A coating machine's main cabinet stands on a welded frame. We need its lower rear member, which also carries the foot of a lift-off gas door.

Lengths run from its left end, heights from its underside.
- It lies on two castor bearers centred at 39 and 1,067 mm. The floor sheet lies on it at 40 mm.
- Posts 40 mm square stand on it at 20, 604 and 1,118 mm, the last flush with its end. Cross members meet its front face.
- The door hangs by two hooks at 751 and 971 mm, entering from the rear. Each has a 12 mm head behind a neck 6 mm thick and 3 mm long. Hung, their axes lie at 16.5 mm.
- Two brackets of the rear skin are held from below by M5 screws at 244 and 514 mm.
- Load: up to 1,200 N midway between the bearers.
- Indoors, 30 a year.

The member has to span 1,028 mm between bearers and give the door something to hook into. Square tube, 40 x 40 x 2 mm in S235, does both: it fills the 40 mm between bearers and floor, welds to posts and cross members, and is hollow where the hook heads go. It is sawn to 1,138 mm, flush with the last post.

At the 514 mm hole, near mid-span, the moment is 600 x 475 = 285 N m. With the hole taken out, the section modulus is about 3,060 mm³, so the stress is 93 MPa, against a yield of 235 MPa.

The two hook holes are 13 mm, so a 12 mm head passes. The 6 mm neck then drops (13 - 6)/2 = 3.5 mm onto the hole's lower edge, and the head catches behind the wall. 

Two 7 mm holes underneath take M5 rivet nuts, because a 2 mm wall holds too little thread.

CAD program (OpenSCAD, mm):

```openscad
// Door sill. x runs from its left end and y to the rear; z = 0 is the tube's axis, 20 mm above its underside.

$fn = 96;

MAIN_L = 1170;
PIN_OFF = 110;
HOOK_HOLE = 13;
BRACKET_X = [260, 530];
TUBE = 40;
TUBE_WALL = 2;
TUBE_R = 4;
INSET = 16;
RIVET_NUT_D = 7;
AXIS = INSET + TUBE / 2;  // from the skin to the middle of a tube
BAY_X = 620;
GAS_DOOR_X = (BAY_X + MAIN_L - AXIS) / 2;

length = MAIN_L - 2 * INSET;
eps = 0.01;

module oblong(width, height, radius) {
    offset(r = radius)
        square([width - 2 * radius, height - 2 * radius], center = true);
}

// A hole through one wall, from just outside the face at z = 0 upwards.
module drill(d) {
    translate([0, 0, -eps])
        cylinder(d = d, h = 2 * TUBE_WALL + eps);
}

difference() {
    rotate([90, 0, 90])
        linear_extrude(length)
            difference() {
                oblong(TUBE, TUBE, TUBE_R);
                oblong(TUBE - 2 * TUBE_WALL, TUBE - 2 * TUBE_WALL, TUBE_R - TUBE_WALL);
            }

    // rivet nuts for the brackets, in the bottom
    for (x = BRACKET_X)
        translate([x - INSET, 0, -TUBE / 2])
            drill(RIVET_NUT_D);

    // hook holes of the gas door, in the +y side
    for (s = [-1, 1])
        translate([GAS_DOOR_X + s * PIN_OFF - INSET, TUBE / 2, 0])
            rotate([90, 0, 0])
                drill(HOOK_HOLE);
}
```
